- Job: hold a radio receiver's T antenna crosswise behind a drone's tail, and survive crashes.
- Datum: rotor centre, tail +y, z = 0 on the guard's top, mm.
- Antenna: two arms in one line along x, just over 4 across, at y 79, z 5.7. The middle joint needs 10 free between the supports.
- Tail cover above: a hollow 2 high and 22.4 wide at its rear end, y 69.6. From it two channels, 2.3 wide and up to z 4.3, lead back at x = ±8.
- The cover's horns end in flat faces that slope from (y 73.1, z 6.2) to (76.8, 1.3).
- No screws or glue; the antenna is changed by hand.
- 5,000 a year, outdoors.

A stiff holder would snap or break the antenna, so the whole piece is silicone and bends out of the way. It is pressed in one shot, with the mould parting through the eyes' axis.

Two eyes, 8.6 mm across and 4.7 mm wide, stand 11.3 mm apart. Each bore narrows from 5.2 mm inside to 4 mm outside: an arm enters easily from the middle and is gripped at the far end.

From each eye a tang 2.2 mm thick runs forward through its channel. A crossbar, 21.4 mm long and 1.9 mm high, joins them in the cover's hollow. It is wider than the channels, so the holder can't be pulled out backward while the cover is on. The eyes are drawn out flat toward the horns and lean on their ends, which keeps the antenna from drooping.

The model, in CadQuery:

```python
"""Antenna holder. Here z = 0 lies 33 below the guard's top, which is at DECK_Z."""

import math
import cadquery as cq

DECK_Z = 33
COVER_ROOM = [(11.2, 63.6), (13.4, 66.2), (11.2, 69.6)]
EYE_X, EYE_W, EYE, EYE_R, EYE_BORES = 8, 4.7, (79, 38.7), 4.3, (4, 5.2)  # for a receiver's T antenna
EYE_EDGE = 0.3
HORN_END = [(73.1, 39.2), (76.8, 34.3)]
TANG_W, TANG_Z, YOKE = 2.2, 37.2, (68, 69.5, 34.9)


def eye_bore(x):
    """The tapered bore that grips one arm of the antenna."""
    way = math.copysign(1, x)
    return cq.Workplane(
        obj=cq.Solid.makeCone(
            EYE_BORES[1] / 2,
            EYE_BORES[0] / 2,
            EYE_W,
            pnt=cq.Vector(x - way * EYE_W / 2, *EYE),
            dir=cq.Vector(way, 0, 0),
        )
    )


def eye_side():
    """An eye seen from the side: a circle drawn out to the end of its horn."""
    ends = [(y + 0.05, z + 0.05) for y, z in HORN_END]
    touch = []
    for (y, z), way in zip(ends, (-1, 1)):
        dy, dz = y - EYE[0], z - EYE[1]
        angle = math.atan2(dz, dy) + way * math.acos(EYE_R / math.hypot(dy, dz))
        touch.append((EYE[0] + EYE_R * math.cos(angle), EYE[1] + EYE_R * math.sin(angle)))
    return (
        cq.Workplane("YZ", origin=(EYE_X, 0, 0))
        .moveTo(*touch[0])
        .lineTo(*ends[0])
        .lineTo(*ends[1])
        .lineTo(*touch[1])
        .threePointArc((EYE[0] + EYE_R, EYE[1]), touch[0])
        .close()
    )


y0, y1, z = YOKE

eye = (
    eye_side()
    .extrude(EYE_W / 2, both=True)
    .edges("not |X")
    .filter(lambda e: e.Center().y > HORN_END[1][0] or e.Center().z > EYE[1])
    .fillet(EYE_EDGE)
)
tang = (
    cq.Workplane("YZ", origin=(EYE_X, 0, 0))
    .polyline([(y0, DECK_Z), (75.2, DECK_Z), (77.2, 35), (75.6, TANG_Z), (y0, TANG_Z)])
    .close()
    .extrude(TANG_W / 2, both=True)
)
half = eye.union(tang).cut(eye_bore(EYE_X))
yoke = (
    cq.Workplane("XY")
    .box(2 * (COVER_ROOM[-1][0] - 0.5), y1 - y0, z - DECK_Z, centered=(True, False, False))
    .translate((0, y0, DECK_Z))
)

result = yoke.union(half).union(half.mirror("YZ"))
```
